A hollow output gear, 3,000 a year, rolls a welding robot's forearm through ±200° with peaks of 52 N m, driven by a 50-tooth pinion of module 1.5 whose axis is 97.5 mm away and can be shifted 0.2 mm each way to set the mesh. Measured backward from the rear face of its 90 mm bore bearing, the pinion's teeth lie at 5 to 19 mm and a 90 mm shaft seal at 25 to 35 mm; the seal is already in place when the gear enters, lip first. A hub spigot of 90 mm reaches 2.8 mm through the bearing, with two M5 screws (60° and 220°) and a 6 mm dowel (120°) on a 74 mm circle. On that circle six M6 screws also pass from behind into the arm, at 30°, 150°, 195°, 245°, 295° and 345°, and a wire bundle with its plugs needs a curved way 12 mm wide and 16.5 mm long at 90°; a fixed 55 mm sleeve runs through the middle, and a clip for the bundle is screwed to the rear face.

The centre distance and pinion fix 80 teeth: 2 × 97.5 / 1.5 − 50. At the peak a tooth carries 52 / 0.060 = 867 N. With teeth 14 mm wide that is about 95 MPa of bending, so 42CrMo4 with induction-hardened teeth has ample margin. The blank is turned from hollow bar, then drilled and hobbed, and the teeth are thinned only 0.01 mm because the pair is lapped and the pinion is then shifted into mesh.

Teeth, seal land and bearing shoulder are one piece and run true to each other. The 90 mm land starts with a 3 mm taper at 25°, so it slides under the seal's lip without turning it over. A shallow 90.05 mm recess in front centres the gear on the hub.

The bore is 57 mm, 1 mm clear of the sleeve all round. The wire way is a curved slot 12 mm wide, which leaves 2 mm of steel under the seal land and 0.6 mm at the thin end of its taper. That edge only guides the lip and carries no load.

The part in CadQuery (millimetres):

```python
"""J4 wheel, the gear that rolls the forearm. z points forward, and the bearing's rear face lies at z = 239."""

import math
import cadquery as cq

LEAD_IN = 0.4
SEAL_TAPER, SEAL_TAPER_ANGLE = 3, 25  # on a land that enters its shaft seal from the lip's side
SLOT_SWING = 3.5
PITCH = {4: 0.7, 5: 0.8}
CLEAR = {6: 6.6}
CENTRE = (0, 0)


def polar(radius, angle, centre=CENTRE):
    return centre[0] + radius * math.cos(math.radians(angle)), centre[1] + radius * math.sin(math.radians(angle))


J4_MODULE = 1.5
J4_WHEEL = 80
BULKHEAD = (200, 214)
J4_TEETH = (220, 234)
J4_BEARING_AT = 239
J4_BEARING = (90, 130, 16)
J4_REAR_SEAL = (90, 105, 10)
HUB_CIRCLE = 74
WIRE_HOLE = 12
HUB_SCREWS = [polar(HUB_CIRCLE / 2, a) for a in (-15, -65, -115, -165, 150, 30)]
HUB_DOWEL = polar(HUB_CIRCLE / 2, 120)
DOWEL_SLIDE = 6.02
LAPPED = 0.01  # off a tooth's thickness in a lapped pair whose mesh is set


def half_tooth(module, count, radius, thinned):
    """Half the angle that a 20 degree involute tooth spans at that radius."""
    pressure = math.radians(20)
    roll = math.acos(module * count / 2 * math.cos(pressure) / radius)
    return math.degrees((math.pi / 2 - thinned / module) / count + math.tan(pressure) - pressure - math.tan(roll) + roll)


def tooth_gaps(module, count, start, end, thinned):
    """What the hob takes from a blank. A tooth points along x."""
    root, over = module * (count / 2 - 1.25), module * (count / 2 + 1.1)
    middle = 180 / count
    left, right = (
        [polar(r, middle + side * (middle - half_tooth(module, count, r, thinned))) for r in (root, (2 * root + over) / 3, over)]
        for side in (1, -1)
    )
    gap = (
        cq.Workplane("XY", origin=(0, 0, start))
        .moveTo(*left[0])
        .threePointArc(left[1], left[2])
        .threePointArc(polar(over, middle), right[2])
        .threePointArc(right[1], right[0])
        .close()
        .extrude(end - start)
        .val()
    )
    return cq.Compound.makeCompound([gap.rotate((0, 0, 0), (0, 0, 1), 360 * k / count) for k in range(count)])


SLEEVE_D = 55
WHEEL_CLIP = polar(33, 172)
WHEEL_SCREWS = [polar(HUB_CIRCLE / 2, angle) for angle in (60, 220)]  # keep wheel, bearing and hub together without the arm

rear, front = BULKHEAD[0], J4_BEARING_AT
seat = front - 3
seal_r = J4_REAR_SEAL[0] / 2
tip_r = J4_MODULE * (J4_WHEEL + 2) / 2
shoulder_r = 100 / 2
bore_r = (SLEEVE_D + 2) / 2
seat_r = (J4_BEARING[0] + 0.05) / 2

# half section, with its outer corners chamfered
wheel = (
    cq.Workplane("XZ")
    .polyline([
        (seal_r - SEAL_TAPER * math.tan(math.radians(SEAL_TAPER_ANGLE)), rear),
        (seal_r, rear + SEAL_TAPER),
        (seal_r, J4_TEETH[0]),
        (tip_r - LEAD_IN, J4_TEETH[0]),
        (tip_r, J4_TEETH[0] + LEAD_IN),
        (tip_r, J4_TEETH[1] - LEAD_IN),
        (tip_r - LEAD_IN, J4_TEETH[1]),
        (shoulder_r, J4_TEETH[1]),
        (shoulder_r, front - LEAD_IN),
        (shoulder_r - LEAD_IN, front),
        (seat_r + LEAD_IN, front),
        (seat_r, front - LEAD_IN),
        (seat_r, seat),
        (bore_r + LEAD_IN, seat),
        (bore_r, seat - LEAD_IN),
        (bore_r, rear + LEAD_IN),
        (bore_r + LEAD_IN, rear),
    ])
    .close()
    .revolve(360, (0, 0, 0), (0, 1, 0))
)

wheel = wheel.cut(cq.Workplane(obj=tooth_gaps(J4_MODULE, J4_WHEEL, *J4_TEETH, LAPPED)))

rear_face = cq.Workplane("XY", origin=(0, 0, rear))
seat_face = cq.Workplane("XY", origin=(0, 0, seat))

# arm screws
wheel = wheel.copyWorkplane(rear_face).pushPoints(HUB_SCREWS).circle(CLEAR[6] / 2).cutBlind(37)

# wire way, a slot that curves round the piece's axis
middle_r, wire_r = HUB_CIRCLE / 2, WIRE_HOLE / 2
a0, a1 = 90 - SLOT_SWING, 90 + SLOT_SWING
wire_way = (
    cq.Workplane("XY", origin=(0, 0, rear))
    .moveTo(*polar(middle_r + wire_r, a0))
    .threePointArc(polar(middle_r + wire_r, 90), polar(middle_r + wire_r, a1))
    .threePointArc(polar(wire_r, a1 + 90, polar(middle_r, a1)), polar(middle_r - wire_r, a1))
    .threePointArc(polar(middle_r - wire_r, 90), polar(middle_r - wire_r, a0))
    .threePointArc(polar(wire_r, a0 - 90, polar(middle_r, a0)), polar(middle_r + wire_r, a0))
    .close()
    .extrude(37)
)
wheel = wheel.cut(wire_way)

# clip screw
wheel = wheel.copyWorkplane(rear_face).pushPoints([WHEEL_CLIP]).circle(4 / 2).cutBlind(8)
wheel = wheel.copyWorkplane(rear_face).pushPoints([WHEEL_CLIP]).circle((4 - PITCH[4]) / 2).cutBlind(8 + 2 * PITCH[4])

# hub screws
wheel = wheel.copyWorkplane(seat_face).pushPoints(WHEEL_SCREWS).circle(5 / 2).cutBlind(-10)
wheel = wheel.copyWorkplane(seat_face).pushPoints(WHEEL_SCREWS).circle((5 - PITCH[5]) / 2).cutBlind(-10 - 2 * PITCH[5])

# dowel hole
wheel = wheel.copyWorkplane(seat_face).pushPoints([HUB_DOWEL]).circle(DOWEL_SLIDE / 2).cutBlind(-11)

result = wheel
```
